A pool cleaner's pump shaft comes up through a round ABS nose, sealed by two lip seals just inside its end. A rubber boot is stretched over the nose lower down. Something must keep the boot from creeping up and shield the seals from debris. It has to come off without damage when the seals are renewed.

Measured from the nose's upper end:
- the nose is 28.9 mm across there and widens downward by 0.7° a side;
- the boot's upper edge is 8 mm below and about 40 mm across;
- the shaft, 7.95 mm, passes through the middle at up to 2,700 rpm;
- a ring that turns with the shaft begins 2.3 mm above;
- water flows up round the nose inside a 58 mm tube.

The boot pushes with a few newtons at most. The part stays in pool water for years. 30,000 a year.

The nose tapers, so the cap can simply be pressed on. Its bore has the same 0.7° and is 0.09 mm smaller. That is 0.3% of stretch, or about 7 MPa in ABS if the cap takes it all. Being the same plastic as the nose, it keeps its grip as temperature changes, and there is no metal to corrode.

The skirt comes down 7.4 mm and stops 0.6 mm above the boot, so the boot cannot keep the cap from seating. Outside it is a hexagon, 33 mm across flats, which leaves walls of about 2 mm and gives fingers or a spanner a hold for removal. Its corners reach over most of the boot's edge and still leave a wide path for the water.

The 2 mm roof rests on the nose's end and stays 0.3 mm below the turning ring. Its 9 mm hole clears the shaft by 0.5 mm all round.

The part in build123d (millimetres):

```python
"""Nose cap. Pressed on the taper of the pump's nose, it keeps the boot on, and is prised off to renew the seals.
z points up the shaft's axis from the floor under the cleaner; the nose's upper end lies at z = 151."""

import math
from build123d import *

DRAFT = 0.7
SLOPE = math.tan(math.radians(DRAFT))
PLAY = 0.3
PUMP_FACE_Z = 94
SEAT_Z = 27.5
NOSE_D = 29
NOSE_END = 57
SHAFT_D = 8
BOOT_TOP = 143
NOSE_CAP_AF = 33


def outline(corners, inset=0.0):
    """A closed wire through corners (u, v, radius), moved inward by inset: one number, or one for each side."""
    points, count = [Vector(c[0], c[1]) for c in corners], len(corners)
    insets = inset if isinstance(inset, (list, tuple)) else [inset] * count
    turn = math.copysign(1, sum(a.cross(b).Z for a, b in zip(points, points[1:] + points[:1])))
    ways = [(b - a).normalized() for a, b in zip(points, points[1:] + points[:1])]
    bends = []
    for k, corner in enumerate(corners):
        before, after = ways[k - 1], ways[k]
        sine = before.cross(after).Z
        point = points[k] + (before * insets[k] - after * insets[k - 1]) * (-turn / sine)
        radius = corner[2] if len(corner) > 2 else 0
        if not radius:
            bends.append((point, None, point))
            continue
        radius = max(radius - math.copysign(1, sine * turn) * (insets[k] + insets[k - 1]) / 2, 0.3)
        half = math.acos(before.dot(after)) / 2
        reach = radius * math.tan(half)
        bends.append((point - before * reach, point + (after - before).normalized() * (radius / math.cos(half) - radius), point + after * reach))
    edges = []
    for (start, middle, end), following in zip(bends, bends[1:] + bends[:1]):
        edges += [Edge.make_three_point_arc(start, middle, end)] if middle else []
        edges.append(Edge.make_line(end, following[0]))
    return Wire(edges)


def ruled(first, a, second, b, plane=Plane.XY):
    return Solid.make_loft([plane.offset(a) * first, plane.offset(b) * second], ruled=True)


def upright(corners, z0, z1, inset=0.0, draft=DRAFT, plane=Plane.XY):
    """A prism from z0 to z1 that narrows toward z1 by its draft."""
    if not draft:
        return Solid.extrude(plane.offset(z0) * Face(outline(corners, inset)), plane.z_dir * (z1 - z0))
    return ruled(outline(corners, inset), z0, outline(corners, inset + abs(z1 - z0) * math.tan(math.radians(draft))), z1, plane)


def rod(diameter, start, end, draft=0.0):
    """A pin of that diameter at start, which narrows toward end by its draft."""
    way = Vector(end) - Vector(start)
    plane = Plane(start, z_dir=way)
    if not draft:
        return Solid.make_cylinder(diameter / 2, way.length, plane)
    return Solid.make_cone(diameter / 2, diameter / 2 - way.length * math.tan(math.radians(draft)), way.length, plane)


def post(diameter, at, z0, z1, draft=0.0):
    return rod(diameter, (*at, z0), (*at, z1), draft)


def hexagon(flats, u=0.0, v=0.0):
    return [(u + flats / math.sqrt(3) * math.cos(k * math.pi / 3), v + flats / math.sqrt(3) * math.sin(k * math.pi / 3), 0) for k in range(6)]


def cut(*shapes):
    add(list(shapes), mode=Mode.SUBTRACT)


def nose_radius(z):
    return (NOSE_D + 0.7) / 2 - (z - PUMP_FACE_Z - SEAT_Z + 1.5) * SLOPE


NOSE_CAP_Z, NOSE_TOP = BOOT_TOP + 2 * PLAY, PUMP_FACE_Z + NOSE_END

with BuildPart() as cap:
    add(upright([(u, v, 2) for u, v, _ in hexagon(NOSE_CAP_AF)], NOSE_CAP_Z, NOSE_TOP + 2, draft=1))
    chamfer(cap.faces().sort_by(Axis.Z)[-1].edges(), 0.8)
    cut(post(2 * nose_radius(BOOT_TOP) - 0.09, (0, 0), BOOT_TOP, NOSE_TOP, DRAFT), post(SHAFT_D + 1, (0, 0), NOSE_TOP - 1, NOSE_TOP + 3))

result = cap.part
```
